- Compound gear that drives the output wheel of a hobby servo; 100,000 a year.
- It turns on a fixed steel pin, Ø1.2. Heights start at the top of the gear below it on that pin.
- Output wheel: 27 teeth, module 0.6, 25° pressure angle, shift −0.3 module, at 10.8 mm centres, height 0.1 to 4.8 mm.
- Driving pinion, on the opposite side: 8 teeth, module 0.5, 25°, shift +0.2 module, at 8.25 mm centres, height 4.8 to 7.85 mm.
- The pin's upper support is a fixed boss, Ø3.2, whose face is at 6.95 mm.
- The output shaft has a Ø7.3 collar above its wheel.
- 0.137 N m at stall for seconds, a third of that for long periods, both ways; about 125 rpm.
- Greased, −10 to 50 °C. Free play must stay low.

Centres and mates give 25 teeth for the wheel and 9 for the pinion. The driver sits high and the output wheel low, so the pinion hangs under its wheel.

The pinion carries 0.137 N m / 2.7 mm = 51 N. It meets the output wheel over its full 4.7 mm, and a 0.2 module outward shift thickens the roots. The wheel sees 22 N on a 2.8 mm face. Its tips reach 6.6 mm and clear the output's collar by about 0.5 mm.

The fixed boss comes down below the wheel's top, so I sink a dish into the wheel, 1.0 mm deep and 8.6 mm wide. This lets the pin be held closer to the teeth and leaves 0.1 mm of end play there.

Acetal is moulded to shape and runs on the pin without a bush. The bore is reamed to 1.23 mm to limit play. With the notch counted, the pinion's tooth roots see about 65 MPa at stall and 22 MPa at the long-period torque. Acetal homopolymer yields at about 70 MPa at room temperature but at about 55 MPa at 50 °C, and bears about 30 MPa for good. Stall stress is thus high, and long stalls will bend or crack these teeth at their roots. At 50 °C even a stall of seconds takes the roots past yield, so in acetal the gear misses the brief. It must be moulded in unfilled PEEK instead, which still yields at about 85 MPa at 50 °C, in a cavity cut for PEEK's smaller shrinkage.

The part in CadQuery (millimetres):

```python
"""Third gear. The pinion hangs under its wheel.

z = 0 is the pinion's lower end, 0.1 mm above the brief's datum; the output wheel lies toward -y.
The constants for heights (DECK_UNDER, TRAIN_TOP and those ending in _Z) count from the underside of the servo's case.
"""

import math
import cadquery as cq


class Stage:
    def __init__(self, module, pinion, wheel, shift, face, angle, addendum, root_gap, backlash, relief=0):  # shift, addendum, root gap and relief in modules
        self.module, self.pinion, self.wheel = module, pinion, wheel
        self.shift, self.face, self.angle = shift, face, angle
        self.addendum, self.root_gap = addendum, root_gap
        self.backlash, self.relief = backlash, relief


DECK_UNDER = 18.0
LEAD_IN, ROOT_R = 0.3, 0.3  # chamfers of seats and spigots, inside corners
FIRST = Stage(0.3, 8, 47, 0.35, 0.9, 20, 1.0, 0.25, 0.06)
SECOND = Stage(0.3, 10, 45, 0.2, 1.5, 25, 0.95, 0.2, 0.05)
THIRD = Stage(0.5, 8, 25, 0.2, 2.8, 25, 0.95, 0.15, 0.04)
LAST = Stage(0.6, 9, 27, 0.25, 4.7, 25, 0.95, 0.15, 0.03, 0.05)  # the relief sets the teeth of both gears back, since warmth and a bush pressed into the output wheel spread that wheel
WHEEL_GAP, END_FLOAT = 0.25, 0.1  # between wheels, and at each thrust face
CENTRE_SEAT_L = 2.0  # length of the pin's lower seat
FIRST_Z = DECK_UNDER + CENTRE_SEAT_L + END_FLOAT  # undersides of the four wheels
SECOND_Z = FIRST_Z + FIRST.face + WHEEL_GAP
FINAL_Z = SECOND_Z + SECOND.face + WHEEL_GAP
THIRD_Z = FINAL_Z + LAST.face + WHEEL_GAP
TRAIN_TOP = THIRD_Z + THIRD.face
GEAR_BORE = 1.23
DISH_R, DISH_DEPTH = 4.3, 1.0  # the centre pin's upper boss reaches into the third wheel


def polar(radius, angle):
    return radius * math.cos(angle), radius * math.sin(angle)


def gear_outline(stage, teeth, shift, first_tooth, height):
    """Involute spur teeth with fully rounded roots; first_tooth is the direction of one tooth, in degrees."""
    module, pressure = stage.module, math.radians(stage.angle)
    pitch = module * teeth / 2
    base, tip, root = pitch * math.cos(pressure), pitch + module * (stage.addendum + shift), pitch - module * (stage.addendum + stage.root_gap - shift)
    foot = root + 0.35 * module
    start = max(base, foot)
    radii = [foot, *(start + (tip - start) * (k / 4) ** 1.5 for k in range(5))]

    def half_angle(radius):
        roll = math.acos(min(base / radius, 1))
        thickness = math.pi / 2 + 2 * shift * math.tan(pressure) - stage.backlash / module / 2
        return thickness / teeth + math.tan(pressure) - pressure - math.tan(roll) + roll

    step = 2 * math.pi / teeth
    first_foot = polar(foot, math.radians(first_tooth) - half_angle(foot))
    outline = cq.Workplane("XY", origin=(0, 0, height)).moveTo(*first_foot)
    for tooth in range(teeth):
        middle = math.radians(first_tooth) + tooth * step
        rising = [polar(r, middle - half_angle(r)) for r in radii]
        falling = [polar(r, middle + half_angle(r)) for r in radii]
        if start > foot:
            outline = outline.lineTo(*rising[1])
        outline = (
            outline.spline(rising[2:], includeCurrent=True)
            .lineTo(*falling[-1])
            .spline(falling[-2:0:-1], includeCurrent=True)
        )
        if start > foot:
            outline = outline.lineTo(*falling[0])
        outline = outline.threePointArc(polar(root, middle + step / 2), polar(foot, middle + step - half_angle(foot)))
    return outline.close()


def pinion_outline(stage, toward, height=0):
    """A pinion, with a tooth toward its wheel."""
    return gear_outline(stage, stage.pinion, stage.shift - stage.relief, toward, height)


def wheel_outline(stage, toward, height=0):
    """A wheel, with a gap toward its pinion."""
    return gear_outline(stage, stage.wheel, -stage.shift - stage.relief, toward + 180 / stage.wheel, height)


THIRD_GEAR_H = TRAIN_TOP - FINAL_Z
DISH_FLOOR = THIRD_GEAR_H - DISH_DEPTH

pinion = pinion_outline(LAST, -90).extrude(THIRD_GEAR_H)
wheel = wheel_outline(THIRD, 90, THIRD_GEAR_H).extrude(-THIRD.face)
dish = (
    cq.Workplane("XZ")
    .polyline([(0, DISH_FLOOR), (DISH_R - 0.1, DISH_FLOOR), (DISH_R, THIRD_GEAR_H), (0, THIRD_GEAR_H)])
    .close()
    .revolve(360, (0, 0), (0, 1))
    .faces("<Z")
    .edges()
    .fillet(ROOT_R)
)

result = (
    pinion.union(wheel)
    .cut(dish)
    .faces("<Z")
    .workplane(origin=(0, 0, 0))
    .cskHole(GEAR_BORE, GEAR_BORE + 2 * LEAD_IN, 90)
)
```
